Two folding blades have to be joined to a drone motor. A separate bar clamps them from above; this is the piece below and between them.

- Motor face: flat, 54 mm across, with a 15 mm spigot standing 7 mm high and four M5 threads on a 40 mm circle, at 45° to the line of the blades. The screws come down through the bar and this piece.
- Round the motor face: four domed screw heads, 62 mm from the centre, two of them on the line of the blades. They stand 0.65 mm higher than the face, and are 5.7 mm across at the foot and 4.6 mm level with the face.
- Blade pivots: 45 mm either side of the centre, parallel to the shaft. M8 bolts come from above and reach 8.8 mm below the lower washers.
- At each pivot: a blade eye, 40 mm across and 12 thick, between two 1.5 mm washers, with 0.2 mm of play in height.
- On each M8 bolt, inside the eye and washers: a steel bush, 12 mm across, which stands on this piece and holds the bar 15.2 mm above it.
- The blades swing freely about 100° each way, then must stop.
- Each blade pulls outward with 6.4 kN at top speed, shared with the bar.
- 400 a year. Keep it light.

Each blade's pull is shared with the bar, so about 3.2 kN reaches this piece at either end. I mill it from 7075-T6 flat bar.

The base plate is 10 mm thick, with M8 threads at the pivots, which gives the bolts' ends 8.8 mm to hold in. Beside a thread the plate is 32 mm wide, so the pull makes 3200 / (24 × 10) = 13 MPa. The ends taper and are rounded. They stop 59 mm from the centre, which leaves 62 − 2.3 − 59 = 0.7 mm to the motor's screw heads at the plate's underside. Ordinary milling tolerances keep that gap open.

A block, 42 mm square, stands on the plate. Its height of 15.2 mm is the eye, two washers and the play, and the bushes keep the same gap at the bolts, so the bar can be tightened fully without pinching the blades. It leaves 4 mm to the eyes, and its flanks are the stops for the blade roots.

From the top the block is bored out to 30 mm, 18 deep, to save mass. Below that, 7.2 mm of the 15 mm bore remains for the spigot.

The part in build123d (millimetres):

```python
"""Prop hub."""

from math import cos, radians, sin
from build123d import *

LEAD_IN = 0.5
SPIGOT_D = 15
PROP_PCD = 40
BLADE_PIVOT = 45
HUB_T = 10
HUB_BLOCK = 42
HUB_END_R = 14
EYE_T = 12
WASHER_T = 1.5
PROP_HOLE = 5.3
HUB_HOLLOW = (30, 18)  # under the bar
BLADE_PLAY = 0.2
HUB_GAP = EYE_T + 2 * WASHER_T + BLADE_PLAY
DOWN = (Align.CENTER, Align.CENTER, Align.MAX)
Z = Vector(0, 0, 1)


def at(point, way=Z):
    return Plane(origin=point, z_dir=way).location


def slab(xs, ys, zs, mode=Mode.ADD):
    with Locations(tuple((a + b) / 2 for a, b in (xs, ys, zs))):
        Box(*(abs(b - a) for a, b in (xs, ys, zs)), mode=mode)


def drill(d, depth, lead_in=0):
    Cylinder(d / 2, depth, align=DOWN, mode=Mode.SUBTRACT)
    if lead_in:
        Cone(d / 2, d / 2 + lead_in, lead_in, align=DOWN, mode=Mode.SUBTRACT)


def around(pcd, count=4, start=45):
    return [(pcd / 2 * cos(radians(start + 360 * k / count)), pcd / 2 * sin(radians(start + 360 * k / count))) for k in range(count)]


def across_x(half):
    return [*half, *[(x, -y) for x, y in reversed(half)]]


def outline(points, mode=Mode.ADD):
    """A polygon in the open sketch, whichever way round its corners are listed."""
    turn = sum(a[0] * b[1] - b[0] * a[1] for a, b in zip(points, [*points[1:], points[0]]))
    return Polygon(*(points if turn > 0 else points[::-1]), align=None, mode=mode)


def hub_outline():
    half, tip = HUB_BLOCK / 2, BLADE_PIVOT + HUB_END_R
    with BuildSketch() as plan:
        outline(across_x([(tip, HUB_END_R - 1), (half, half), (-half, half), (-tip, HUB_END_R - 1)]))
        fillet(plan.vertices().filter_by(lambda v: abs(v.X) > BLADE_PIVOT), HUB_END_R - 2)
    return plan.sketch


with BuildPart() as hub:
    extrude(hub_outline(), amount=HUB_T)
    slab((-HUB_BLOCK / 2, HUB_BLOCK / 2), (-HUB_BLOCK / 2, HUB_BLOCK / 2), (HUB_T, HUB_T + HUB_GAP))  # the blades stop against it
    with Locations(at((0, 0, 0), -Z)):
        drill(SPIGOT_D, HUB_T + HUB_GAP, LEAD_IN)
    with Locations((0, 0, HUB_T + HUB_GAP)):
        drill(*HUB_HOLLOW)
    with Locations(*around(PROP_PCD)):
        Hole(PROP_HOLE / 2)
    with Locations((-BLADE_PIVOT, 0), (BLADE_PIVOT, 0)):
        Hole(8 / 2)

result = hub.part
```
